- Four of these carry the plastic hood of a small driverless vehicle above its steel deck.
- Datum: the deck's top.
- Below: a 10 mm deck with a 9 mm hole, for an M8 screw from underneath.
- Above: a level ledge of 2.8 mm ABS, its underside 223.2 mm up, with a 7.5 mm hole for an M6 screw and washer.
- The plastic grows and shrinks with temperature and must be free to slide a little.
- People lean on the hood: allow 150 N sideways at the top of one post.
- Indoor use, with batteries charging nearby.
- 1,200 a year.

A single screw holds the foot, so the post must not rock on it. 150 N at 223 mm tips it with 33 N·m. With 12 kN of preload, a 30 mm round foot over the 9 mm hole stays closed up to about 49 N·m, but a 20 mm one only to 36, which leaves almost no margin. That decides the 30 mm diameter; bending stress is a mere 13 MPa. The broad top also spreads the load under the thin ABS and gives it a flat face to slide on.

At 1,200 a year I want no more work than a saw cut and two tapped holes: M8, 16 mm deep, at the foot and M6, 14 mm deep, at the top. In 6061-T6 a post weighs about 0.4 kg, where steel would weigh 1.2, and it needs no coating.

The model, in FreeCAD:

```python
"""Hood post."""

import math

import FreeCAD as App
import Part
from FreeCAD import Vector

Z = Vector(0, 0, 1)


def tan(angle):
    return math.tan(math.radians(angle))


PITCH = {3: 0.5, 4: 0.7, 5: 0.8, 6: 1, 8: 1.25, 10: 1.5, 12: 1.75}
TAP_DRILL = {3: 2.5, 4: 3.3, 5: 4.2, 6: 5, 8: 6.8, 10: 8.5, 12: 10.2}
M6_DEPTH = 14
M8_DEPTH = 16
DECK_TOP = 236
LEDGE_Z = 462
HOOD_WALL = 2.8
HOOD_POST_D = 30


def drilled_depth(d, depth):
    return depth + 3 * PITCH[d]


def tapped(d, origin, way, depth):
    """A blind tapped hole, with its pilot and the drill's point; way leads into the material."""
    pilot, deep = TAP_DRILL[d] / 2, drilled_depth(d, depth)
    thread = Part.makeCylinder(d / 2, depth, origin, way)
    drill = Part.makeCylinder(pilot, deep, origin, way)
    point = Part.makeCone(pilot, 0, pilot / tan(59), origin + way * deep, way)
    return thread.multiFuse([drill, point]).removeSplitter()


HOOD_POST_LENGTH = LEDGE_Z - HOOD_WALL - DECK_TOP

post = Part.makeCylinder(HOOD_POST_D / 2, HOOD_POST_LENGTH)
post = post.cut(tapped(8, Vector(0, 0, 0), Z, M8_DEPTH))
post = post.cut(tapped(6, Vector(0, 0, HOOD_POST_LENGTH), -Z, M6_DEPTH))

result = post.removeSplitter()
Part.show(result)
```
